Visible, splashed cover of a window cleaning robot, 50,000 a year, 0 to 40 °C. Millimetres from the middle; z from the glass, x across, y along.
- Base: joint at z 29, arcs of radius 74.5 about y ±67, waist 140, hollowed to radius 400. Its edge is at z 28.8; from there its lip rises 2.2, set in 1.25.
- Base wells, open below, meet the cover at z 45: (±56, ±26), (±22, ±126).
- Screws: self-tapping, 2.9 x 8.
- Lamp board: top face z 68.6, holes at (0, -59.5), (0, 26), (0, 66).
- End panel 39 x 31 at y 88, z 71.9, tilted 11.2°; lamps need 24 x 16.
- Window ring Ø36.8, central, seat z 80.2; tabs at 30, 150 and 270° hook under z 72. The window, Ø31.1, is glued to the same seat inside it.
- Button bezel Ø17 at y -74.5, seat z 74. The button, Ø13, slides inside it; its flange stops under z 72.2, and a key 2 wide points to the socket.
- Power socket M10, flats 9, y -107.5, z 69.2, leaning 17°.
- A panel 30.5 x 22 on each flank, centre z 60.5.
- Two 1.6 mm supply wires run along x -32.

The part is a large visible dome with many seats, so it is one ABS moulding with a 2.2 mm wall.

The dome is a smooth loft that rises to z 83. A shallow strip, 38 mm wide and 0.65 mm deep, ties panel, window and button together. Between button and panel the inside follows it, so that the wall keeps its thickness. From the button to the socket it does not, and the wall under the strip is about 1.65 mm.

Everything on top is drawn upward. The flank recesses have edges that lie across that draw, so each needs a slide.

Eight bosses reach down to z 45 and take self-tapping screws through the base's wells. Three more carry the lamp board. Such bosses would show as sink marks outside, so the skin is thinned by 0.6 mm round each root.

A rebate takes the base's lip and lines up the joint. The socket's hole has two flats, which stop it turning when the plug's collar is tightened. Two forks with gaps of about 1.5 mm pinch the supply wires.

CAD program (CadQuery, mm):

```python
"""Top shell."""

import math
import cadquery as cq

WALL, THIN_WALL, RIB, DRAFT = 2, 1.8, 1.2, 1
PILOT_R = 1.15
BOSS_R = 3.2
GLUE = 0.15  # gap round a bonded panel
LOBE_Y, LOBE_R, WAIST, WAIST_R = 67, 74.5, 70, 400
RIM = [(0, -LOBE_Y, LOBE_R), (WAIST + WAIST_R, 0, -WAIST_R), (0, LOBE_Y, LOBE_R), (-WAIST - WAIST_R, 0, -WAIST_R)]
RIM_Z, BAND_TOP, BAND_EDGE = 29, 36.5, 2.8
TOP_Z, CROWN_ALONG, CROWN_ACROSS = 83, 445, 300  # the crown's height and its two radii
FLANK_LINES = [
    (68.8, 73.3, 67, 140.3, 31.5, 31.5, 31.5),
    (67.3, 72.8, 67, 139.7, 38, 38.6, 38.5),
    (64.2, 72, 68, 138.5, 43.6, 45.5, 44.8),
    (60.2, 70.5, 69, 136.2, 49, 52, 50.3),
    (57, 68, 70, 132.6, 55.6, 58.3, 55.2),
    (54.4, 64.5, 70, 128, 63, 64, 59.4),
    (52.4, 60.4, 69, 123.3, 70.6, 68.6, 62.7),
    (51, 56.4, 68, 119.4, 76.3, 71.6, 65.2),
    (46.8, 51.8, 66, 115.6, 79.2, 73.5, 67.3),
]
CROWN_LINES = [(40.2, 46, 62, 110), (34.7, 39, 56, 100), (29, 31.4, 46, 83), (23.5, 23.8, 34, 61), (18, 17, 21, 38), (13, 11.6, 10, 18)]
CROWN_EYE = 8  # the lines end on this circle, inside the window
SHELL_WALL, LIP_H, LIP_T = 2.2, 2.2, 1.05
STRIP_W, STRIP_L, STRIP_DEEP, STRIP_RUN_OUT = 38, 221, 0.65, 0.6  # the strip fades out beside the plug
PANEL_Y, PANEL_W, PANEL_L, PANEL_R, PANEL_SEAT_Z, PANEL_TILT = 88, 39, 31, 4, 71.9, 11.2
LAMP_OPENING = (24, 16)
FLANK_L, FLANK_H, FLANK_R, FLANK_Z = 30.5, 22, 1.5, 60.5
FLANK_SEAT_X, FLANK_SLOPE = 53.8, 69  # floor of the flank panel's recess
RING_R = 18.4
WINDOW_R = 15.6
WINDOW_SEAT_Z, COLLAR_Z, COLLAR_BORE = 80.2, 72, 13.5
TAB_W = 5
TAB_T = 1.1
TAB_ANGLES = (30, 150, 270)
BUTTON_Y = -74.5
BUTTON_R = 6.5
BEZEL_R = 8.5
BEZEL_SEAT_Z, GUIDE_Z = 74, 72.2
SOCKET_Y, SOCKET_Z, SOCKET_TILT, SOCKET_R = -107.5, 69.2, 17, 7.5
SOCKET_NECK, SOCKET_FLATS, SOCKET_WALL = 10, 9, 2.6  # M10 x 0.75 panel socket
SHELL_SCREWS = [(sx * x, sy * y) for x, y in ((56, 26), (22, 126)) for sx in (1, -1) for sy in (1, -1)]
SHELL_SEAT_Z = 45
MOAT_R, MOAT_DEEP = 4.8, 0.6  # the skin is thinned round each boss, against sink marks
LEAD_CLIPS, LEAD_CLIP_Z, LEAD_CLIP_GAP = [(-32, -40), (-32, 30)], 70, 1.5  # forks that pinch the supply lead
BOARD_T = 1.6
LAMP_Z = 67
LAMP_SCREWS = [(0, -59.5), (0, 26), (0, 66)]


def polar(r, angle, centre=(0, 0)):
    return centre[0] + r * math.cos(math.radians(angle)), centre[1] + r * math.sin(math.radians(angle))


def lean(height, draft=DRAFT):
    return abs(height) * math.tan(math.radians(draft))


def outline(corners, grow=0.0, z=0.0):
    """Lines and arcs anticlockwise round the circles (x, y, r); a negative r is a hollow corner."""
    circles = [(cq.Vector(x, y, z), r + grow) for x, y, r in corners]
    normals, edges = [], []
    for (a, ra), (b, rb) in zip(circles, circles[1:] + circles[:1]):
        turn = math.atan2((b - a).y, (b - a).x) - math.acos((ra - rb) / (b - a).Length)
        normals.append(cq.Vector(math.cos(turn), math.sin(turn), 0))
    for k, (centre, r) in enumerate(circles):
        before, after, (ahead, r_ahead) = normals[k - 1], normals[k], circles[(k + 1) % len(circles)]
        edges.append(cq.Edge.makeTangentArc(centre + before * r, cq.Vector(-before.y, before.x, 0), centre + after * r))
        edges.append(cq.Edge.makeLine(centre + after * r, ahead + after * r_ahead))
    return cq.Wire.assembleEdges(edges)


def oblong(w, l, r, at=(0, 0)):
    return [(at[0] + sx * (w / 2 - r), at[1] + sy * (l / 2 - r), r) for sx, sy in ((1, -1), (1, 1), (-1, 1), (-1, -1))]


def loft(wires, ruled=False):
    return cq.Workplane(obj=cq.Solid.makeLoft(wires, ruled))


def prism(corners, root, tip, grow=0.0, draft=DRAFT):
    """An outline extruded from z = root to z = tip, with draft."""
    return loft([outline(corners, grow, root), outline(corners, grow - lean(tip - root, draft), tip)], ruled=True)


def turned(*profile):
    """A closed profile of (r, z) points, revolved about z."""
    return cq.Workplane("XZ").polyline(profile).close().revolve(360, (0, 0, 0), (0, 1, 0))


def post(r, tip, root, draft=0.8):
    """A boss or core pin of radius r at its tip."""
    return turned((0, tip), (r, tip), (r + lean(tip - root, draft), root), (0, root))


def pilot(mouth, floor):
    """A drafted hole for a self-tapping screw."""
    return post(PILOT_R + 0.04 - lean(mouth - floor, 0.7), floor, mouth, 0.7)


def blade(x0, x1, width, tip, root, draft=0.7):
    """A straight drafted rib along x, of that width at its tip."""
    rings = [
        cq.Wire.makePolygon(
            [cq.Vector(x, y, z) for x, y in ((x0 - g, -width / 2 - g), (x1 + g, -width / 2 - g), (x1 + g, width / 2 + g), (x0 - g, width / 2 + g))],
            close=True,
        )
        for z, g in ((tip, 0), (root, lean(tip - root, draft)))
    ]
    return loft(rings, ruled=True)


def crown(x, y):
    return TOP_Z - y * y / (2 * CROWN_ALONG) - x * x / (2 * CROWN_ACROSS)


def quarter(waist, lobe, lobe_y, tip):
    neck = [(waist + (lobe - waist) * share, lobe_y * k / 3) for k, share in enumerate((0, 0.17, 0.62))]
    return neck + [(lobe * c, lobe_y + (tip - lobe_y) * s) for c, s in (polar(1, 22.5 * k) for k in range(5))]


def skin(inset=0.0):
    """The dome, lofted through its lines; with an inset, the room inside it."""
    lines = []
    for waist, lobe, lobe_y, tip, z_waist, z_lobe, z_tip in FLANK_LINES:
        a, b = (z_lobe - z_waist) / lobe_y ** 2, (z_tip - z_waist) / tip ** 2
        lines.append([(x, y, z_waist + y * y * (a + (b - a) * (y * y - lobe_y ** 2) / (tip ** 2 - lobe_y ** 2))) for x, y in quarter(waist, lobe, lobe_y, tip)])
    lines += [[(x, y, crown(x, y)) for x, y in quarter(*row)] for row in CROWN_LINES]
    lines.append([(*polar(CROWN_EYE, 90 * k / 7), crown(CROWN_EYE, 0)) for k in range(8)])
    halves = [line[::-1] + [(x, -y, z) for x, y, z in line[1:-1]] for line in lines]
    rings = [[cq.Vector(*p) for p in half + [(-x, -y, z) for x, y, z in half]][::-1] for half in halves]
    wires = []
    for i, ring in enumerate(rings):
        points = []
        for k, p in enumerate(ring):
            along = ring[(k + 1) % len(ring)] - ring[k - 1]
            if i in (0, len(rings) - 1):
                out = cq.Vector(0, 0, 1) if i else along.cross(cq.Vector(0, 0, 1))
            else:
                out = along.cross((rings[i + 1][k] - p).normalized() + (p - rings[i - 1][k]).normalized())
            points.append(p - out.normalized() * inset)
        wires.append(cq.Wire.assembleEdges([cq.Edge.makeSpline(points[-1:] + points[:-1], periodic=True, parameters=list(range(len(points) + 1)))]))
    return loft(wires)


PANEL_SEAT = cq.Location((0, PANEL_Y, PANEL_SEAT_Z), (1, 0, 0), -PANEL_TILT)
FLANK_SEAT = cq.Location((FLANK_SEAT_X, 0, FLANK_Z), (0, 1, 0), FLANK_SLOPE)
SOCKET_SEAT = cq.Location((0, SOCKET_Y, SOCKET_Z), (1, 0, 0), SOCKET_TILT)


def over(seat, depth=0.0):
    """All that lies outside a seat's plane, or outside a plane so much deeper."""
    box = cq.Workplane("XY", origin=(0, 0, -depth)).box(120, 120, 60, centered=(True, True, False))
    return cq.Workplane(obj=box.val().moved(seat))


def panel_room(grow=0.0):
    return prism(oblong(PANEL_W, PANEL_L, PANEL_R, (0, PANEL_Y)), 82, 62, grow, 0).intersect(over(PANEL_SEAT))


def flank_room(grow=0.0):
    room = prism(oblong(FLANK_H, FLANK_L, FLANK_R), 44, 72, grow, 0)
    return room.rotate((0, 0, 0), (0, 1, 0), 90).translate((0, 0, FLANK_Z)).intersect(over(FLANK_SEAT))


def tab_sector(r0, r1, z0, z1, width):
    return turned((r0, z0), (r1, z0), (r1, z1), (r0, z1)).intersect(blade(r0 - 2, r1 + 2, width, z0, z1, 0))


dome, room = skin(), skin(SHELL_WALL)

# what stands inside the dome
first, last = BUTTON_Y + BEZEL_R + 2.5, PANEL_Y - PANEL_L / 2 - 1  # between button and panel the wall keeps its thickness under the strip
inside = prism(oblong(STRIP_W + 2, last - first, 3, (0, (first + last) / 2)), 90, 50, 0, 0).cut(room.translate((0, 0, -STRIP_DEEP)))
for x, y in LEAD_CLIPS:
    for side in (-1, 1):
        prong = blade(-RIB / 2 + 0.07, RIB / 2 - 0.07, 5, LEAD_CLIP_Z, TOP_Z - 3)
        inside = inside.union(prong.translate((x + side * (LEAD_CLIP_GAP + RIB) / 2, y, 0)))
inside = (
    inside.union(post(RING_R + WALL, WINDOW_SEAT_Z - THIN_WALL, TOP_Z))
    .union(post(WINDOW_R - 0.45, COLLAR_Z, WINDOW_SEAT_Z))
    .union(post(BEZEL_R + 1.6, GUIDE_Z, TOP_Z).translate((0, BUTTON_Y, 0)))
    .union(prism(oblong(PANEL_W, PANEL_L, PANEL_R, (0, PANEL_Y)), 82, 62, WALL + 0.2).intersect(over(PANEL_SEAT, 1.6)))
    .union(cq.Workplane(obj=post(SOCKET_R + 1.5, -SOCKET_WALL, 1, 45).val().moved(SOCKET_SEAT)))
)
backing = loft([outline(oblong(FLANK_H + 3.5, FLANK_L + 3, 2), 0, -1.6), outline(oblong(FLANK_H + 40, FLANK_L + 9, 2, (-10.5, 0)), 0, 8)], ruled=True)
backing = cq.Workplane(obj=backing.val().moved(FLANK_SEAT))
for turn in (0, 180):
    inside = inside.union(backing.rotate((0, 0, 0), (0, 0, 1), turn))

bosses = cq.Workplane()
for places, z, boss, lower in ((SHELL_SCREWS, SHELL_SEAT_Z, BOSS_R - 0.3, 0), (LAMP_SCREWS, LAMP_Z + BOARD_T, BOSS_R - 0.3, STRIP_DEEP)):
    limit = skin(SHELL_WALL / 2).translate((0, 0, -lower))
    for x, y in places:
        bosses = bosses.union(post(boss, z, TOP_Z, 0.55).cut(pilot(z, z + 30)).translate((x, y, 0)).intersect(limit))

knee = BAND_TOP - BAND_EDGE
band = prism(RIM, RIM_Z, knee).union(
    loft([outline(RIM, r - BAND_EDGE - lean(knee - RIM_Z), knee + z) for r, z in (polar(BAND_EDGE, a) for a in (0, 20, 40, 60, 80))])
)

strip_floor = dome.translate((0, -STRIP_RUN_OUT, -STRIP_DEEP))
shell = (
    band.union(dome)
    .cut(prism(oblong(STRIP_W, STRIP_L, 3, (0, PANEL_Y - STRIP_L / 2)), 90, 50, 0, 0).cut(strip_floor))
    .cut(room.cut(inside, clean=False))
)
for places, lower in ((SHELL_SCREWS, 0), (LAMP_SCREWS, STRIP_DEEP)):
    moats = cq.Workplane()
    for x, y in places:
        moats = moats.union(post(MOAT_R, TOP_Z, RIM_Z + 5).translate((x, y, 0)))
    shell = shell.cut(moats.intersect(skin(SHELL_WALL - MOAT_DEEP).translate((0, 0, -lower))))
shell = (
    shell.union(bosses)
    .cut(prism(RIM, RIM_Z, BAND_TOP - 2.6, -SHELL_WALL))
    .cut(prism(RIM, RIM_Z, RIM_Z + LIP_H, -LIP_T))  # rebate for the base's lip
    .cut(panel_room(GLUE))
    .cut(prism(oblong(*LAMP_OPENING, 2, (0, PANEL_Y)), 80, 62, 0, 0))
)
for turn in (0, 180):
    shell = shell.cut(flank_room(GLUE).rotate((0, 0, 0), (0, 0, 1), turn))
shell = shell.cut(post(RING_R + GLUE, WINDOW_SEAT_Z, TOP_Z + 2)).cut(post(COLLAR_BORE, COLLAR_Z - 1, TOP_Z))
for angle in TAB_ANGLES:  # slots for the ring's tabs
    slot = tab_sector(WINDOW_R - 0.25, WINDOW_R + TAB_T + 0.9, WINDOW_SEAT_Z - 3, TOP_Z, TAB_W + 0.6)
    shell = shell.cut(slot.rotate((0, 0, 0), (0, 0, 1), angle))
shell = (
    shell.cut(post(BEZEL_R + 0.1, BEZEL_SEAT_Z, TOP_Z).translate((0, BUTTON_Y, 0)))
    .cut(post(BUTTON_R + 0.25, GUIDE_Z - 1, TOP_Z, 0).translate((0, BUTTON_Y, 0)))
    # keyway for the button
    .cut(cq.Workplane("XY", origin=(0, BUTTON_Y - BUTTON_R, GUIDE_Z - 1)).box(2.5, 2.4, 4, centered=(True, True, False)))
    .cut(cq.Workplane(obj=post(SOCKET_R + 0.1, 0, 3, SOCKET_TILT + 2).val().moved(SOCKET_SEAT)))
)
# the socket's hole has two flats
socket_hole = cq.Sketch().circle(SOCKET_NECK / 2 + 0.35).rect(SOCKET_FLATS + 0.2, 2 * SOCKET_NECK, mode="i")
socket_y = SOCKET_Y + SOCKET_WALL / 2 * math.sin(math.radians(SOCKET_TILT))
shell = shell.cut(cq.Workplane("XY", origin=(0, socket_y, SOCKET_Z - 8)).placeSketch(socket_hole).extrude(14))

result = shell
```
